On a pinion shaft in a robot's wrist, a gear sits on the end and a bearing nut sits further in. Something has to hold them apart and carry the clamping force.

Distances are from the gear's inner face.

- The shaft is 8 mm in diameter up to 1 mm, then threaded M10 × 0.75.
- The nut's face, 18 mm across, lies at 10 mm.
- An M4 screw in the shaft's end pulls the gear inward with about 4 kN.
- From 5 mm on, a fixed ring with an opening of 19 mm surrounds the shaft, which turns at up to 1,650 rpm.
- The part is slid on by hand before the gear. It runs in oil.
- Each arm has two such shafts: 1,200 a year.

A plain sleeve fills the 10 mm between gear and nut. It is turned from C45 and left soft.

The bore is 10.1 mm, so it slides over the M10 thread and is still centred by it. The shaft's own shoulder lies 1 mm away from the gear and never touches it. All of the screw's force therefore goes through the sleeve into the nut.

Outside it measures 14.5 mm, which leaves 2.25 mm to the fixed ring. With the 0.5 mm chamfers the end faces run from 11.1 to 13.5 mm, or 46 mm². At 4 kN they carry 87 MPa, which soft C45 bears easily. Both ends are alike, so it can't go on the wrong way round.

The model, in CadQuery:

```python
"""Wrist spacer."""

import cadquery as cq

FOREARM_LENGTH = 510
LEAD_IN = 0.5  # chamfer on seats and shaft ends

MOTOR_SHOULDER = 8  # from the flange to the shaft's shoulder
WRIST_GEAR_WIDTH = 9
FOREARM_END = 368
MOTOR_WALL = 343
BEAM_REAR = FOREARM_END - FOREARM_LENGTH
MOTOR_PINION_LENGTH = 13 + 8 + WRIST_GEAR_WIDTH  # the motor's pinion is cut on a sleeve
WRIST_GEARS_AT = MOTOR_WALL + MOTOR_SHOULDER + MOTOR_PINION_LENGTH - WRIST_GEAR_WIDTH - FOREARM_LENGTH
SPUR_ROOM, KEEPER_LENGTH = 18, 9
THRUST_AT = BEAM_REAR + SPUR_ROOM + KEEPER_LENGTH
KM0 = (10, 18, 4, 13.5, 3, 2)
WRIST_SPACER_LENGTH = THRUST_AT - KM0[2] - WRIST_GEARS_AT - WRIST_GEAR_WIDTH

result = (
    cq.Workplane("XY")
    .circle(14.5 / 2)
    .circle(10.1 / 2)
    .extrude(WRIST_SPACER_LENGTH)
    .faces("|Z")
    .edges()
    .chamfer(LEAD_IN)
)
```
